Where the encoder's cable enters a servo motor, a cap must cover the opening, store some slack in nine thin cores and take a 50 N pull. Its seat is flat, 18 mm long and 23 wide. From a point near the middle, with x rearward and y upward, the opening, 4.8 x 11.2 mm, is centred at (4.7, -2.5), and M2 threads lie at (5.9, 5.2) and (-5.4, -5.4). Another outlet begins at x = -11, so the cable leaves forward and upward at 45°, its centre 5.4 mm above the seat. A rubber bush on the cable, arched over it and flat on the seat, has a neck 8.6 mm wide between collars 12.1 mm wide, in a groove 1.7 mm long. The cap may stand 15 mm high. It sees 95 °C; moulds open straight, without side cores. Make 50,000 a year.

A hollow cap with two screw feet and an opening for the bush is one moulding, in flame-retardant nylon with glass for stiffness at 95 °C.

It is 17 x 19.5 mm and 13 high, with 1.5 mm walls drafted by 1°. One corner is cut off at 45°, and the cable leaves square through that face. The mouth runs down to the rim, so the mould's core forms it without a side core. It is 4.05 mm in radius and squeezes the bush's 4.3 mm neck by 0.25 mm. The wall sits in the bush's groove, and the collars pass the cable's pull on to it.

The screws lie on a diagonal, in pockets open to the outside, so their heads stay out of the room for the cores. Under each head is a 3 mm foot with a 2.92 mm hole for a pressed-in brass sleeve, 3 mm across. The sleeve carries the preload, which warm nylon would slowly lose.

The part in CadQuery (millimetres):

```python
"""Encoder outlet."""

from math import cos, radians, sin, tan
import cadquery as cq

SQUARE = 40
EDGE_R = 1
PLASTIC_DRAFT = 1
HEAD_ROOM = 4.6  # pocket for an M2 pan head
CABLE_H = 5.4
OUTLET_H, OUTLET_BLEND_R = 13, 3
OUTLET_WALL, OUTLET_FOOT, ROOM_CORNER_R, POCKET_WALL = 1.5, 3, 0.6, 1.1
SLEEVE_HOLE = 2.92
ENCODER_OUTLET = (17, 19.5, 2)
ENCODER_OUTLET_BEVEL = (3, 5)
ENCODER_OUTLET_SCREWS = ((5.9, 5.2, 0), (-5.4, -5.4, 180))
MOUTH_RISE, MOUTH_OUT, MOUTH_ASIDE = 45, 6.2, 0.6  # the encoder cable leaves upward, over the motor outlet
BUSH_NECK_R = 4.3
BUSH_SQUEEZE = 0.25
NOTCH_R = BUSH_NECK_R - BUSH_SQUEEZE


def slope(angle, length):
    return length * tan(radians(angle))


def outlet_form(size, bevel, screws, inset=0):
    """An outlet as a solid block with pockets for its screw heads; with an inset, the room in it."""
    length, width, high = size[0] - 2 * inset, size[1] - 2 * inset, OUTLET_H - inset
    ease = inset / 4

    # the mouth wall cuts off one corner of the plan
    rise, out = radians(MOUTH_RISE), MOUTH_OUT - inset
    corners = [
        (-length / 2, -width / 2),
        (length / 2, -width / 2),
        (length / 2, width / 2),
        ((width / 2 * sin(rise) - out) / cos(rise), width / 2),
        (-length / 2, (out - length / 2 * cos(rise)) / sin(rise)),
    ]
    plan = (
        cq.Sketch()
        .polygon([*corners, corners[0]])
        .vertices("not >X")
        .fillet(max(EDGE_R - inset, ROOM_CORNER_R))
        .reset()
        .vertices(">X")
        .fillet(max(size[2] - inset, ROOM_CORNER_R))
        .reset()
    )
    # the gable trims the block to its height
    block = cq.Workplane("XY").placeSketch(plan).extrude(high + 1, taper=PLASTIC_DRAFT)

    side, top = width / 2 - slope(PLASTIC_DRAFT, high - bevel[1]), width / 2 - bevel[0] + ease
    ridge = [(side, high - bevel[1]), (top, high), (-top, high), (-side, high - bevel[1])]
    gable = (
        cq.Sketch()
        .polygon([*ridge, (-width / 2, 0), (width / 2, 0), ridge[0]])
        .vertices(">>Y[-2]")
        .fillet(2 * OUTLET_BLEND_R - inset)
        .reset()
        .vertices(">Y")
        .fillet(OUTLET_BLEND_R / 2)
        .reset()
    )
    roof = cq.Workplane("YZ").placeSketch(gable).extrude(SQUARE, both=True)

    pocket_w = HEAD_ROOM + (2 * POCKET_WALL if inset else 0)
    pockets = (
        cq.Workplane("XY", origin=(0, 0, 0 if inset else OUTLET_FOOT))
        .pushPoints([(x + 3 * cos(radians(way)), y) for x, y, way in screws])
        .slot2D(6 + pocket_w, pocket_w)
        .extrude(OUTLET_H, taper=-PLASTIC_DRAFT)
    )
    return block.intersect(roof).cut(pockets)


def outlet(size, bevel, screws):
    foot = NOTCH_R + 0.1
    shoulder = foot - slope(PLASTIC_DRAFT, CABLE_H)
    notch = (
        cq.Workplane("YZ", origin=(-MOUTH_OUT - 1, MOUTH_ASIDE, 0))
        .moveTo(-foot, 0)
        .lineTo(foot, 0)
        .lineTo(shoulder, CABLE_H)
        .lineTo(NOTCH_R, CABLE_H)
        .threePointArc((0, CABLE_H + NOTCH_R), (-NOTCH_R, CABLE_H))
        .lineTo(-shoulder, CABLE_H)
        .close()
        .extrude(OUTLET_WALL + 1.5)
        .rotate((0, 0, 0), (0, 0, 1), -MOUTH_RISE)
    )
    holes = (
        cq.Workplane("XY")
        .pushPoints([(x, y) for x, y, _ in screws])
        .circle(SLEEVE_HOLE / 2)
        .extrude(OUTLET_FOOT)
    )
    return (
        outlet_form(size, bevel, screws)
        .cut(outlet_form(size, bevel, screws, OUTLET_WALL))
        .cut(notch)
        .cut(holes)
    )


result = outlet(ENCODER_OUTLET, ENCODER_OUTLET_BEVEL, ENCODER_OUTLET_SCREWS)
```
